Needed: the closed end of a drone's cargo box, 200 a year. It also tells the aircraft that the box is home. Heights are from the box's underside, widths from its centre plane, and depth outward from the ends of the side frames.

- The side frames offer 14 mm flanges, from 186 to 200 mm out. The floor offers a flange from 1.6 to 16.6 mm high.
- Two stops on the aircraft face the box at a depth of 7.5 mm. They are 24 mm wide, centred at ±160 mm, and begin 354 mm up.
- A switch plunger, 3 mm across, points at the wall 160 mm to one side, 365 mm up. Free, its tip stands at -3 mm; press it 3.5 to 4.5 mm.
- Rails pass over the wall 376 mm up when the box slides.
- Let at least 1,500 mm² of air through near the top.
- Staff must see the parcel; a clear film will cover the openings.
- The box is pushed home by hand, with up to 200 N.

This wall has to stop the box at one exact place and still be mostly window. It is lasered from 1 mm 5052 sheet, with one bend.

The sheet lies on the side frames, so its outer face is at 1 mm depth and presses the switch 4 mm. The top edge, 374 mm up, clears the rails by 2 mm. It is bent outward into a lip that ends at 7.5 mm and meets both stops. The same lip stiffens the top edge. A 200 N push puts 200 / 48 = 4 MPa on its edge at the stops. But it also bends the top edge: each side frame pushes with 100 N some 27 mm outside its stop, and the lip with the 12 mm of sheet above the air holes has a section modulus of only 15 mm³. Alone, the sheet would see 100 x 27 / 15 = 180 MPa, and 5052-H32 may yield at 160 MPa. So an aluminium bar of 10 x 3 mm, 370 mm long, is riveted inside along the top edge, between the flanges of the side frames. Even across a rivet hole the section modulus is then 27 mm³, and the stress 100 x 27 / 27 = 100 MPa. The bar takes up to 440 N of pull, through two rivets at each end: 220 N each, under half of what a 3.2 mm aluminium rivet holds. All its rivets stay 10 mm clear of the spot where the switch lands: a head 1.3 mm high there would press it 5.3 mm, which is too far. They sit 6 mm under the lip, so the riveter needs a long nosepiece. The bar adds 30 g. It is plain stock, cut to length and drilled through the wall's holes, so the model shows the sheet alone.

Two windows, each 174 x 300 mm, flank a 12 mm centre post. Gussets of 40 mm in the outer corners keep the frame square. Above them, 34 holes of 8 mm give 1,700 mm² for air. They end 132 mm from the centre, so the switch meets solid sheet.

Ten rivets join the side frames, three the floor and eight the bar.

The model, in CadQuery:

```python
"""Box wall."""

import cadquery as cq

ROW = 330
Z_LOW = 455
RIVET_HOLE = 3.3
TUBE_W = 25
TUBE_H = 32
FLOOR = Z_LOW - TUBE_H / 2
SHEET = 1
UNDER = FLOOR - SHEET
BEAM_FACE = ROW + TUBE_W / 2 + SHEET
BOX_X = 336
BOX_Y = 200
BOX_H = 379
BOX_T = 1
BEND_RADIUS = 1
RAIL_H = 14
RAIL_T = 2
BOX_TOP = UNDER - RAIL_H + RAIL_T + BOX_T
BOX_Z, WALL_TOP = BOX_TOP - BOX_H, UNDER - RAIL_H - 2
POST_W = 12
CORNER_POST = 20
BOX_RAIL = 26
BOX_GUSSET = 40
POST_GUSSET = 10
FLOOR_LINE = 192.5
FLOOR_RIVETS = (-150, 0, 150)
WALL_RIVET_Z, SILL_RIVET_Z = (75, 175, 275, 375, 410), 56
VENT_HOLE, VENT_PITCH, VENT_COUNT, VENT_DOWN = 8, 16, (17, 2), 24
BAR_H, BAR_RIVETS = 10, (40, 104, 170, 180)  # stiffening bar inside the top edge; its rivets miss the air holes and the switch


def both(values):
    return [s * v for v in values for s in (-1, 1)]


def frame_panel(panel, half, posts, low, high):
    """A panel of the box, with a window from post to post and a gusset in each corner. It lies on z = 0 with its outside down; y is the height above the ground, and the box's underside is at y = 48."""
    edges = [-half, *[x + side for x in posts for side in both([POST_W / 2])], half]
    for a, b in zip(edges[::2], edges[1::2]):
        left, right = (BOX_GUSSET if abs(x) == half else POST_GUSSET for x in (a, b))
        window = (
            cq.Workplane("XY")
            .polyline([
                (a + left, low), (b - right, low), (b, low + right), (b, high - right),
                (b - right, high), (a + left, high), (a, high - left), (a, low + left),
            ])
            .close()
            .extrude(BOX_T)
        )
        panel = panel.cut(window)
    return panel


WALL_RIVETS = [(y, z) for y in both([FLOOR_LINE]) for z in WALL_RIVET_Z]
WALL_WINDOW = (BOX_Y - CORNER_POST, BOX_Z + BOX_RAIL, WALL_TOP - 2 * VENT_DOWN)

flat = WALL_TOP - BEND_RADIUS - BOX_T
flange_end = BOX_T - (BEAM_FACE - BOX_X)

# the sheet with its top flange, in section
wall = (
    cq.Workplane("YZ")
    .moveTo(BOX_Z, 0)
    .lineTo(flat, 0)
    .tangentArcPoint((WALL_TOP - BOX_T, -BEND_RADIUS), relative=False)
    .lineTo(WALL_TOP - BOX_T, flange_end)
    .lineTo(WALL_TOP, flange_end)
    .lineTo(WALL_TOP, -BEND_RADIUS)
    .tangentArcPoint((flat, BOX_T), relative=False)
    .lineTo(BOX_Z, BOX_T)
    .close()
    .extrude(BOX_Y, both=True)
)

bar_rivets = [(y, flat - BAR_H / 2) for y in both(BAR_RIVETS)]  # the bar lies on the flat, just below the bend
rivets = WALL_RIVETS + [(y, SILL_RIVET_Z) for y in FLOOR_RIVETS] + bar_rivets

wall = (
    wall.faces(">Z").workplane(origin=(0, 0, BOX_T))
    .pushPoints(rivets)
    .hole(RIVET_HOLE)
)
wall = (
    wall.faces(">Z").workplane(origin=(0, WALL_TOP - VENT_DOWN, BOX_T))
    .rarray(VENT_PITCH, VENT_PITCH, *VENT_COUNT)
    .hole(VENT_HOLE)
)

result = frame_panel(wall, WALL_WINDOW[0], [0], *WALL_WINDOW[1:])
```
